Each drive wheel of a delivery robot is sprung by a damper whose upper eye hangs under an aluminium deck. Design the piece between deck and eye.

Take the deck's underside and the pin's axis as datum. The pin is 10 mm thick and lies level, 25 mm below the deck. The eye is 32 mm wide and 18 mm in diameter, and turns a few degrees as the wheel moves. Two M5 screws come down through the deck on the eye's centre plane, 18 and 34 mm to one side of the pin. A post limits the width to 22 mm on either side of that plane.

The damper always pushes upward: 210 N at rest and about 600 N with the wheel fully up, many times a day. The pin must not work loose in its holes. It runs indoors, with damp from mopped floors. Two per robot make 6,000 a year.

Because the damper only ever pushes, the piece can bear flat on the deck and its screws just hold it in place. A folded U does this without a weld: 3 mm mild steel, laser cut, bent and zinc plated.

The ears stand 32.6 mm apart, 0.3 mm clear of the eye on each side, and the whole is 38.6 mm wide, inside the room beside the post. At 600 N the pin presses on the ears with 600 / (2 × 3 × 10) = 10 MPa, low enough to last. Both ears are reamed in line after bending, because holes cut in the flat would not line up well enough for a 10 mm pin.

Past the pin the sides drop to 16 mm and run on to the end as flanges; they stiffen the part that holds the screws. The screws enter clinched M5 nuts, so nobody has to hold a nut under the deck.

The part in CadQuery (millimetres):

```python
"""Clevis, drawn upside down: the deck's underside is z = 0, and +z points down into the robot. The pin's axis lies at y = 0, z = 25."""

import cadquery as cq

CLINCH_HOLE = {3: 4.2, 4: 5.4, 5: 6.4}
CLEVIS_T, CLEVIS_GAP, CLEVIS_H, CLEVIS_EAR, CLEVIS_SCREWS = 3, 32.6, 25, 11, (18, 34)
CLEVIS_W = CLEVIS_GAP + 2 * CLEVIS_T
PIN_D = 10

length = CLEVIS_SCREWS[-1] + 8

# bends have an inner radius of one thickness
channel = (
    cq.Workplane("XY", origin=(0, -CLEVIS_EAR, CLEVIS_T))
    .box(CLEVIS_GAP, length + CLEVIS_EAR, CLEVIS_H + CLEVIS_EAR, centered=(True, False, False))
    .edges("|Y and <Z")
    .fillet(CLEVIS_T)
)
clevis = (
    cq.Workplane("XY", origin=(0, -CLEVIS_EAR, 0))
    .box(CLEVIS_W, length + CLEVIS_EAR, CLEVIS_H + CLEVIS_EAR, centered=(True, False, False))
    .edges("|Y and <Z")
    .fillet(2 * CLEVIS_T)
    .cut(channel)
)

relief = (
    cq.Workplane("YZ")
    .polyline([(CLEVIS_EAR, CLEVIS_H + CLEVIS_EAR), (2 * CLEVIS_EAR, 16), (length, 16), (length, CLEVIS_H + CLEVIS_EAR)])
    .close()
    .extrude(CLEVIS_W, both=True)
)
clevis = clevis.cut(relief).edges("|X and >Z").fillet(9)

pin = cq.Workplane("YZ").center(0, CLEVIS_H).circle(PIN_D / 2).extrude(CLEVIS_W, both=True)
screws = (
    cq.Workplane("XY")
    .pushPoints([(0, y) for y in CLEVIS_SCREWS])
    .circle(CLINCH_HOLE[5] / 2)
    .extrude(CLEVIS_T)
)

result = clevis.cut(pin).cut(screws)
```
